Needed: 200,000 first pinions a year for a small toy gearmotor. The pinion sits on the motor's plain 2 mm steel shaft and drives a 21-tooth wheel of module 0.4, 20 degrees, with its axis 6.4 mm away and a tip diameter of 9.08 mm.

Measure from the motor's front face. The motor's boss ends at 1.2 mm, and a fixed plate round it at 1.3. The driven wheel lies from 1.6 to 3.2 mm. The shaft ends at 6.4 mm, with a 0.2 mm chamfer. From 7.15 mm on, another wheel cuts across the space round the shaft.

The shaft delivers up to 7 N mm when stalled and turns at up to 7,100 rpm. It may reach 100 C in a stall. Nothing else may be needed to hold the pinion.

The spacing fixes the tooth count: 2 x 6.4 / 0.4 = 32 teeth in all, so 11 here. Acetal runs quietly at this speed, stands the warm shaft and stretches over it without cracking.

Friction alone holds the pinion. The bore is 1.96 mm, 0.04 tight, and the pinion is 5 mm long, though the driven wheel needs only 1.6. Less the shaft's chamfer, 4.8 mm of it grips. Even if the pressure relaxes to 2 MPa, the grip passes 0.15 x 2 x 2 pi x 1² x 4.8 = 9.0 N mm, over a quarter more than the stall torque.

The pinion runs from 1.4 to 6.4 mm. The press therefore stops when its ram meets the shaft's end, which leaves 0.1 mm to the plate and 0.75 mm to the crossing wheel.

The roots are cut only 0.95 modules deep. They are flat, so deepest midway between the teeth. That leaves a ring round the bore of 0.82 mm at its thinnest, and still clears the wheel's tips by 0.06 mm. The mould feeds on an end face, off the tooth flanks. The gate's stub may stand 0.5 mm proud, so that end must face away from the motor, where 0.25 mm is then left to the crossing wheel. The ram needs a ring groove over the stub, 0.6 mm wide and 0.7 deep; a flat ram would push the pinion 0.5 mm too far, onto the motor's boss.

The model, in CadQuery:

```python
"""Motor pinion, along z. Its end toward the motor is z = 0, which lies 1.4 mm out from the motor's front face."""

import math
import cadquery as cq

PRESSURE = math.radians(20)
ADDENDUM, DEDENDUM, THINNING = 0.85, 1.3, 0.18  # in modules
PINION_L = 5
STAGES = [(11, 21, 0.4), (12, 21, 0.4), (12, 21, 0.4), (12, 19, 0.4), (12, 20, 0.5)]  # pinion, wheel, module


def polar(radius, degrees):
    return radius * math.cos(math.radians(degrees)), radius * math.sin(math.radians(degrees))


def teeth(count, module=1.0, dedendum=DEDENDUM, undercut=1.0):
    """An involute outline with a tooth on +x; undercut narrows the roots of a small pinion."""
    pitch = count * module / 2
    base, tip, root = pitch * math.cos(PRESSURE), pitch + ADDENDUM * module, pitch - dedendum * module
    involute = lambda a: math.tan(a) - a
    half = lambda r: math.degrees((math.pi / 2 - THINNING) / count + involute(PRESSURE) - involute(math.acos(min(base / r, 1))))
    start = max(base, root)
    middle = (start + tip) / 2
    waist = half(start) * undercut
    step = 360 / count
    outline = cq.Workplane("XY").moveTo(*polar(start, -half(start)))
    for k in range(count):
        a = k * step
        outline = (
            outline.threePointArc(polar(middle, a - half(middle)), polar(tip, a - half(tip)))
            .lineTo(*polar(tip, a + half(tip)))
            .threePointArc(polar(middle, a + half(middle)), polar(start, a + half(start)))
            .lineTo(*polar(root, a + waist))
            .lineTo(*polar(root, a + step - waist))
        )
        if k < count - 1:
            outline = outline.lineTo(*polar(start, a + step - half(start)))
    return outline.close()


result = (
    teeth(STAGES[0][0], STAGES[0][2], 0.95, 0.85)
    .extrude(PINION_L)
    .faces(">Z")
    .workplane(origin=(0, 0, PINION_L))
    .hole(2 * 0.98)
)
```
